Cells often add hoses and leads of their own to a robot, and this rail across the front of its elbow gives them a place to be tied. Two pipe clamps for 28 mm, each 28 mm wide and 112 mm apart between centres, hold it; from the point midway between them the rail must reach at least 240 mm to one side and 260 mm to the other, and bear 100 N at either end. Domed plugs made for a 2 mm wall close the ends, where hands pass. The plant builds 400 robots a year, with one rail on each.

The clamps call for a round section of 28 mm and the plugs for a 2 mm wall, and both are met by stock tube. I saw it from mild steel S235 and paint it.

At 526 mm long, it reaches 254 mm to one side and 272 mm to the other.

The longer end stands 202 mm out of its clamp. With 100 N there, the bending stress is 100 × 202 / 992 = 20 MPa, low for mild steel, so a heavier section would only add mass to the arm.

There are no holes or flats. Ties can go anywhere along the rail, and it can be turned or shifted in its clamps when a cell needs it.

The part in OpenSCAD (millimetres):

```openscad
// Cross rod, along y. The origin is on the elbow's axis; the point midway between the clamps is at x = -245, y = 16, z = 256.

$fn = 96;
eps = 0.01;

case_top = 278;
rod_at = [-245, case_top - 22];  // x, z
rod_d = 28;
rod_y = [-238, 288];

// A rod along y from "start" to "end", its axis through "at".
module rod(d, start, end, at = [0, 0], bore = 0) {
    translate([at[0], start, at[1]])
        rotate([-90, 0, 0])
            difference() {
                cylinder(d = d, h = end - start);
                if (bore > 0)
                    translate([0, 0, -eps])
                        cylinder(d = bore, h = end - start + 2 * eps);
            }
}

rod(rod_d, rod_y[0], rod_y[1], rod_at, rod_d - 4);
```
